- Carries one side of a drone's floating camera rail on rubber balls. The other side is its mirror image. Datum: body centre line, x outward, y aft, mm.
- Ball necks, for 8 mm holes in a 2 mm plate: (31, −20), (80, 32), (31, 84), (80, 84). A spare place at (80, −20) takes one more for heavier cameras.
- Two clamps hold the rail tube at x 57 below the plate. Their M3 screws come up from below at (45, −17) and (45, 72), out of a spanner's reach above.
- Fixed 6 mm posts pass at (78, −4), (78, 64), (31, −4) and (31, 52). A screw tip hangs down at (63.6, 86.4), and two 5.5 mm screw heads at (32.2, 68.8) and (60, −33.2), all low enough to meet the plate as it rises.
- The rail carries a screw of its own, whose M3 tip stands 1.5 mm above the plate's underside. With the rail trimmed fully aft it comes back to (66, −25.5).
- The plate floats 4 mm down, 3 mm up, and sways slightly.
- It carries half of about 2 kg.
- 1,000 a year.

Balls and posts share the same ground, so a plain rectangle will not do. I run a spine over the rail and put out an ear to each ball, which leaves at least 4 mm to every post for sway. An 11 mm wide slot clears the screw tip, and the outline passes both screw heads by over 4 mm. Between the two front ears the edge is set back to y −21.5, which leaves 2.5 mm to the rail's own screw.

The ball necks set the thickness at 2 mm. Routed phenolic laminate carries 10 N across these short spans easily and needs no tooling. The clamp screws get 4.2 mm holes for knurled press nuts, since no spanner fits above.

Nothing on the plate has a top or bottom until its nuts are pressed in, so the same blank, turned over, serves the mirrored side. A further slot, 64 × 10 mm, lies along the spine over the rail.

The model, in build123d:

```python
"""Upper damper plate. A spine over the rail with an ear for each ball; it keeps at least 4 mm from the fixed posts, the fixed screw tip and the two screw heads beside it"""

from build123d import *

SIDES = (-1, 1)
NUT_SEAT = 4.2
NUT_EDGE = 4.5
PLATE_T = 2
ARM_Z = 134
FRONT_ROOT, FRONT_SWEEP, REAR_ROOT, REAR_SWEEP = (55.5, -47.5), -17.5, (25, 82), 28.5
LATCH_AT = 36
LATCH_POST = 14.5
RAIL_X = 57
RAIL_CLAMP_SCREW = 12
DAMPER_CLAMPS_Y = (-17, 72)
BALL_XS, BALL_ROWS, BALL_NECK, BALL_EDGE = (31, 80), (-20, 84), 8, 8
BALL_MIDDLE = sum(BALL_ROWS) / 2
BALL_SPOTS = [(BALL_XS[0], BALL_ROWS[0]), (BALL_XS[1], BALL_MIDDLE), *[(x, BALL_ROWS[1]) for x in BALL_XS]]  # more balls aft
SPARE_BALL_SPOTS = [(BALL_XS[1], BALL_ROWS[0])]
DAMPER_IN, DAMPER_OUT, DAMPER_FRONT, DAMPER_REAR = BALL_XS[0] - BALL_EDGE, BALL_XS[1] + BALL_EDGE, BALL_ROWS[0] - BALL_EDGE, BALL_ROWS[1] + BALL_EDGE


def plan(place):
    return place.position.X, place.position.Y


ARM_SIDES = SIDES * 2  # front right, front left, rear right, rear left
ARMS = [Pos(s * x, y, ARM_Z) * Rot(0, 0, 90 - s * (90 - sweep))
        for (x, y), sweep in ((FRONT_ROOT, FRONT_SWEEP), (REAR_ROOT, REAR_SWEEP)) for s in SIDES]
LATCHES = [arm * Pos(LATCH_AT, 0, 0) * Rot(0, 0, 90 - 90 * s) for arm, s in zip(ARMS, ARM_SIDES)]
POSTS = [plan(latch * Pos(0, -LATCH_POST, 0)) for latch in LATCHES]


def holes(spots, diameter):
    """Round holes of one size, as a sketch."""
    with BuildSketch() as rounds:
        with Locations(*spots):
            Circle(diameter / 2)
    return rounds.sketch


nose, inner, outer = DAMPER_CLAMPS_Y[0] - NUT_EDGE, RAIL_X - RAIL_CLAMP_SCREW - NUT_EDGE, RAIL_X + 12
front, rear, post = BALL_ROWS[0] + BALL_EDGE, BALL_ROWS[1] - BALL_EDGE, POSTS[3]
with BuildPart() as plate:
    with BuildSketch() as outline:
        Polygon((DAMPER_IN, DAMPER_FRONT), (inner - 2, DAMPER_FRONT), (inner + 1, nose), (outer + 1, nose), (outer + 4, DAMPER_FRONT), (DAMPER_OUT, DAMPER_FRONT),
                (DAMPER_OUT, front), (outer + 7, front), (outer, front + 7), (outer, BALL_MIDDLE - 20), (DAMPER_OUT, BALL_MIDDLE - BALL_EDGE), (DAMPER_OUT, BALL_MIDDLE + BALL_EDGE),
                (outer, BALL_MIDDLE + 20), (outer, rear - 4), (DAMPER_OUT, rear), (DAMPER_OUT, DAMPER_REAR), (DAMPER_IN, DAMPER_REAR), (DAMPER_IN, rear),
                (inner, rear), (inner, front + 7), (inner - 7, front), (DAMPER_IN, front), align=None)
        fillet(outline.vertices(), 3)
        with Locations((post[0], post[1] + 5)):
            SlotCenterToCenter(10, 11, rotation=90, mode=Mode.SUBTRACT)  # for the screw tip that hangs from the body
        with Locations((RAIL_X, sum(DAMPER_CLAMPS_Y) / 2)):
            SlotOverall(64, 10, rotation=90, mode=Mode.SUBTRACT)
        add(holes(BALL_SPOTS + SPARE_BALL_SPOTS, BALL_NECK), mode=Mode.SUBTRACT)
        add(holes([(RAIL_X - RAIL_CLAMP_SCREW, y) for y in DAMPER_CLAMPS_Y], NUT_SEAT), mode=Mode.SUBTRACT)
    extrude(amount=PLATE_T)

result = plate.part
```
